A bolted fixture stands on a plate on top of a square column, and the plate overhangs the column. This part backs up the plate's rear edge. Origin: middle of the column's rear face, level with the plate's underside; x across, z up.

- Column: 60 mm wide, with two M6 rivet nuts at x = ±14, z = −20.
- Plate: 15 mm steel, 128 mm wide, reaching 6 mm behind the column's rear face, and welded to the column.
- Load: up to 600 N down on the plate's edge at either end.
- It is fitted after the frame is painted, and can be taken off.
- It is in plain view, beside the fitter's hands. Dry workshop.
- 50 a year.

The plate's edge needs support over its full 128 mm, but the column is only 60 mm wide. A flat plate on the column's rear face does it: 128 mm wide at the top and 76 mm at the foot, 46 mm high. At 6 mm thick it ends flush with the plate above.

A straight top edge wouldn't clear the weld between column and plate: a 4 mm fillet along the rear face would hold it 4 mm off one or the other. So the top edge has a notch in the middle, 70 mm wide and 5 mm deep. The column carries the plate there, and the stay still bears on both sides of it. The 41 mm left under the notch see about 20 MPa at the nearer screw.

It is loaded edge on, which is its stiff way. With 600 N at one end, it is 18 mm deep 10 mm further in: 6 N m on 6 × 18²/6 = 324 mm³, about 19 MPa. Where the full depth begins, 26 mm in, it is about 7 MPa. The nearer screw then takes about 1.7 kN across its shank. The 6.6 mm holes let the fitter push the stay up against the plate before tightening. They also allow a few tenths of slip if the screws work loose.

Laser-cut S235 needs no bend. Tumbling takes the edges off for the hands, and blackening is thin enough not to spoil the contact.

CAD program (CadQuery, mm):

```python
"""Head stay. Carries the overhanging edge of the head plate."""

import cadquery as cq

COLUMN = 60
HEAD_Z = 806
HEAD_X = 64
STAY_T, STAY_H, STAY_SCREWS = 6, 46, (-14, 14)
NOTCH_X, NOTCH_H = 35, 5  # half width and depth; clears the weld between column and head plate
CLEAR = {3: 3.4, 4: 4.5, 5: 5.5, 6: 6.6, 8: 9, 10: 11, 12: 13.5}

STAY_SCREW_Z = HEAD_Z - 20

part = (
    cq.Workplane("XZ")
    .polyline([
        (HEAD_X, 0),
        (NOTCH_X, 0),
        (NOTCH_X, -NOTCH_H),
        (-NOTCH_X, -NOTCH_H),
        (-NOTCH_X, 0),
        (-HEAD_X, 0),
        (-COLUMN / 2 - 8, -STAY_H),
        (COLUMN / 2 + 8, -STAY_H),
    ])
    .close()
    .extrude(STAY_T)
    .edges("|Y")
    .fillet(2)
)

holes = (
    cq.Workplane("XZ")
    .pushPoints([(x, STAY_SCREW_Z - HEAD_Z) for x in STAY_SCREWS])
    .circle(CLEAR[6] / 2)
    .extrude(STAY_T)
)

result = part.cut(holes)
```
